This wall closes the body round a drone's rotor opening. Datum: the rotor's centre, with the chord plane as height zero. The opening's radius is 252 mm, and blade tips sweep 231 mm. The wall covers the front half, ending 25 mm ahead of the centre on both sides, where two end ribs stand. In front it touches a flat bulkhead 252.75 mm ahead.

The body shells above and below leave 56 mm up and 62 mm down at the front, falling to about 46 and 51 mm at the ends. Two motor controllers sit behind the wall, 50° forward of the cross axis on each side; their 50 × 26 mm heat sinks must reach the airflow at chord height. Motor leads leave through grommets for a 26 mm hole, 10.5° forward of the cross axis and 31 mm below the chord plane. Rotor wash and sun act on it. Twenty a year.

A plain cylinder unrolls flat, so this needs no form at all: I laser-cut the outline and all four openings in one sheet, then roll it warm. The blank is about 743 mm long, which is 169° at a mean radius of 252.4 mm. The material is ASA, for the sun, 0.75 mm thick. The bulkhead and the lower shell hold the curve once it is bonded.

The inner face lies at exactly 252 mm and leaves about 20 mm to the swept blade tips. Upper and lower edges follow the room inside the shells, so the height shrinks towards the ends.

The heat-sink windows are 52 × 28 mm, 1 mm clear on every side, and let the fins lie in the rotor's wash. The two 26 mm holes take the grommets directly, so the motor leads don't touch a cut edge.

The model, in build123d:

```python
"""Cutout wall."""

import functools
import math
from bisect import bisect_right
from build123d import *

GLUE = 0.1  # bond line under formed skins
PLY = 3
BODY_ROWS = [  # y, half width, height of the upper half, height of the pod on it, half width of the pod, depth of the lower half
    (-970, 6, 6, 0, 6, 6), (-945, 22, 22, 0, 20, 26), (-900, 46, 43, 0, 40, 52), (-850, 68, 59, 0, 60, 69),
    (-790, 88, 70, 0, 80, 81), (-730, 101, 73, 2, 90, 84), (-660, 109, 66, 10, 96, 74), (-590, 121, 55, 21, 96, 60),
    (-530, 136, 48, 26, 88, 54), (-480, 152, 48, 16, 76, 54), (-420, 175, 53, 1, 66, 57), (-350, 209, 56, 0, 60, 61),
    (-285, 251, 57, 0, 60, 63), (-216, 302, 57, 0, 60, 63), (-170, 341, 56, 0, 60, 63), (-110, 405, 55, 0, 60, 62), (-22, 530, 54, 0, 60, 60)]
NOSE_Y, FORK_Y, ROOT_X = BODY_ROWS[0][0], BODY_ROWS[-1][0], 302
SHELL = 0.75
CHINE = 5  # each half ellipse starts at this angle, which gives its rim draft
CUTOUT_R = 252
ESC_ANGLE, ESC_SINK = 50, (50, 26)  # the main controllers' heat sinks lie in the cut-out's wall, in the rotor wash
GROMMET_ANGLE, GROMMET_Z, GROMMET_HOLE = 10.5, -31, 26  # the motors' leads leave the wall here, sockets first
SWEEP, ROOT_LE = 27.6, -216
SEAM_X = 905
HINGE_Y = 462
HINGE_GAP = 3
SKIN_END = HINGE_Y - HINGE_GAP / 2
SKIN = 0.6
CLOSING = 5  # toward the hinge both faces are plane, and close at this angle
FOIL = {1: dict(root=44, seam=25, hinge=11, nose=60), -1: dict(root=30, seam=18, hinge=5, nose=66)}  # heights of the crest, and at the hinge; the turn at which the round nose ends
CREST_Y = dict(root=50, seam=255)
NOSE_R = 10 + SKIN  # as tight as the skin is rolled
TIP_ROWS = [  # x, leading edge, trailing edge, share of the seam's thickness
    (SEAM_X, 99, 548, 1), (935, 117, 547, 0.96), (965, 143, 546, 0.89), (995, 183, 545, 0.79), (1025, 243, 544, 0.65),
    (1050, 315, 542, 0.5), (1068, 388, 538, 0.35), (1079, 445, 530, 0.22), (1085, 482, 518, 0.1)]
TIP_EDGE = 1.6


def sin(a):
    return math.sin(math.radians(a))


def cos(a):
    return math.cos(math.radians(a))


def tan(a):
    return math.tan(math.radians(a))


def between(a, b, share):
    return tuple(p + (q - p) * share for p, q in zip(a, b))


def faired(rows, s):
    """The row at station s, on smooth curves through the given rows."""
    k = min(max(bisect_right([r[0] for r in rows], s) - 1, 0), len(rows) - 2)
    rate = lambda i: [(b - a) / (rows[i + 1][0] - rows[i][0]) for a, b in zip(rows[i], rows[i + 1])]
    slope = lambda i: [2 * p * q / (p + q) if p * q > 0 else 0 for p, q in zip(rate(max(i - 1, 0)), rate(min(i, len(rows) - 2)))]
    h = rows[k + 1][0] - rows[k][0]
    t = (s - rows[k][0]) / h
    return [(1 + 2 * t) * (1 - t) ** 2 * a + t * (1 - t) ** 2 * h * p + t * t * (3 - 2 * t) * b + t * t * (t - 1) * h * q
            for a, b, p, q in zip(rows[k], rows[k + 1], slope(k), slope(k + 1))]


def body_height(x, y, side):
    """Height of the body's outside over (side 1) or under (side -1) the chord plane."""
    _, half, high, pod, pod_half, deep = faired(BODY_ROWS, y)
    arc = (math.sqrt(1 - (x / half * cos(CHINE)) ** 2) - sin(CHINE)) / (1 - sin(CHINE))
    return high * arc + pod * max(1 - (x / pod_half) ** 2, 0) ** 1.5 if side > 0 else deep * arc


def body_line(y, side):
    half = faired(BODY_ROWS, y)[1]
    across = [-half * cos(CHINE + (180 - 2 * CHINE) * k / 24) / cos(CHINE) for k in range(25)]
    return [(x, body_height(x, y, side)) for x in across]


def leading_edge(x):
    return ROOT_LE + (x - ROOT_X) * tan(SWEEP)


def flat_height(y, side):
    return FOIL[side]["hinge"] + (HINGE_Y - y) * tan(CLOSING)


def foil(where, side, turn):
    """The point of the root's or the seam's section where the surface has turned so far from the leading edge: a round nose, a parabola to the crest, and one behind it."""
    crest, high, nose = CREST_Y[where], FOIL[side][where], FOIL[side]["nose"]
    if turn > 90:
        drop, share = flat_height(crest, side) - high, tan(turn - 90) / tan(CLOSING)
        return crest + 2 * drop * share / tan(CLOSING), high - drop * share ** 2
    swept = NOSE_R / cos(SWEEP)
    centre, reach = leading_edge(ROOT_X if where == "root" else SEAM_X) + swept, math.hypot(swept * cos(turn), NOSE_R * sin(turn))
    run, rise, slope = crest - centre, high - NOSE_R, tan(90 - max(turn, nose))
    knee = rise * tan(nose)
    t = (rise - slope * knee) / (rise + slope * (run - 2 * knee))
    return centre - swept ** 2 * cos(turn) / reach + 2 * t * (1 - t) * knee + t * t * run, NOSE_R ** 2 * sin(turn) / reach + rise * t * (2 - t)


FRONT_TURNS = {side: [90 - math.degrees(math.atan((8 - k) / (8 + 4 * k) / tan(half["nose"]))) for k in range(9)] for side, half in FOIL.items()}
BOW_TURNS = [90 + CLOSING * k / 3 for k in range(4)]


def tip_line(x, side):
    _, nose, tail, share = faired(TIP_ROWS, x)
    seam = [foil("seam", side, turn) for turn in (0, 35, *FRONT_TURNS[side], *BOW_TURNS[1:])]
    seam += [between(seam[-1], (SKIN_END, flat_height(SKIN_END, side)), t) for t in (0.33, 0.67, 1)]
    seam += [between(seam[-1], (TIP_ROWS[0][2], TIP_EDGE), t) for t in (0.35, 0.68, 1)]
    along = [(y - seam[0][0]) / (seam[-1][0] - seam[0][0]) for y, _ in seam]
    edge = [TIP_EDGE * min(u * 8, 1) for u in along]
    return [(nose + (tail - nose) * u, e + (z - e) * share) for u, e, (_, z) in zip(along, edge, seam)]


def inset(line, s, side, depth, thick=0):
    """The points of a section at station s, moved in by depth square to the surface, and further for a square-cut rib that is so thick."""
    here, before, after, points = line(s, side), line(s - 0.5, side), line(s + 0.5, side), []
    for k, (u, z) in enumerate(here):
        a, b = here[max(k - 1, 0)], here[min(k + 1, len(here) - 1)]
        du, dz = ((q - p) / math.dist(a, b) for p, q in zip(a, b))
        slope = abs((after[k][1] - before[k][1]) * du - (after[k][0] - before[k][0]) * dz)
        step = depth * min(math.hypot(1, slope), 3) + slope * thick / 2
        if abs(dz) > 0.25 and step * du > 0.4 * z - 1e-6:  # near the rim it moves in sideways
            points.append((u + (step - 0.4 * z * du) / dz, round(0.6 * z, 6)))
        elif k == len(here) - 1:
            points.append((u, z - step / du))
        else:
            points.append((u + step * dz, z - step * du))
    return [(u, side * z) for u, z in points]


def station(line, s):
    return Plane((0, s, 0), (1, 0, 0), (0, -1, 0)) if line is body_line else Plane.YZ.offset(s)


def curve(points):
    return Edge.make_spline([Vector(*p) for p in points], parameters=list(range(len(points))))


def straights(*points):
    return [Edge.make_line(a, b) for a, b in zip(points, points[1:])]


def full_section(line, s, depth, thick=0):
    """The whole section, upper and lower half, at a depth under the surface."""
    a, b = inset(line, s, 1, depth, thick), inset(line, s, -1, depth, thick)
    if line is tip_line:
        a[-1], b[-1] = ((p[-1][0] - depth, p[-1][1]) for p in (a, b))
    for k in (0, -1) if line is body_line else (0,):
        a[k] = b[k] = (max(a[k][0], b[k][0]) if k == 0 else min(a[k][0], b[k][0]), 0)
    return Face(Wire([curve(a), curve(b), *(straights(a[-1], b[-1]) if line is not body_line else [])]))


BODY_STATIONS = [NOSE_Y + (FORK_Y - NOSE_Y) * k / 36 for k in range(37)]


@functools.cache
def body_room():
    """All that lies inside the shells and their bond line."""
    return Solid.make_loft([station(body_line, y) * full_section(body_line, y, SHELL + GLUE).outer_wire() for y in BODY_STATIONS])


GROMMETS = [Plane(Vector(0, 0, GROMMET_Z) + (out := Vector(s * cos(GROMMET_ANGLE), -sin(GROMMET_ANGLE))) * (CUTOUT_R + SHELL / 2), z_dir=out) for s in (1, -1)]

room = body_room()
with BuildPart() as part:
    with BuildSketch():
        Circle(CUTOUT_R + SHELL)
        Circle(CUTOUT_R, mode=Mode.SUBTRACT)
        with Locations((0, FORK_Y - PLY - GLUE)):
            Rectangle(4 * CUTOUT_R, 2 * CUTOUT_R, align=(Align.CENTER, Align.MAX), mode=Mode.INTERSECT)
    extrude(amount=100, both=True)
    add(room, mode=Mode.INTERSECT)
    with PolarLocations(CUTOUT_R, 2, -ESC_ANGLE, 2 * ESC_ANGLE - 180, endpoint=True):
        Box(20, ESC_SINK[0] + 2, ESC_SINK[1] + 2, mode=Mode.SUBTRACT)
    with Locations(*GROMMETS):
        Cylinder(GROMMET_HOLE / 2, 20, mode=Mode.SUBTRACT)

result = part.part
```
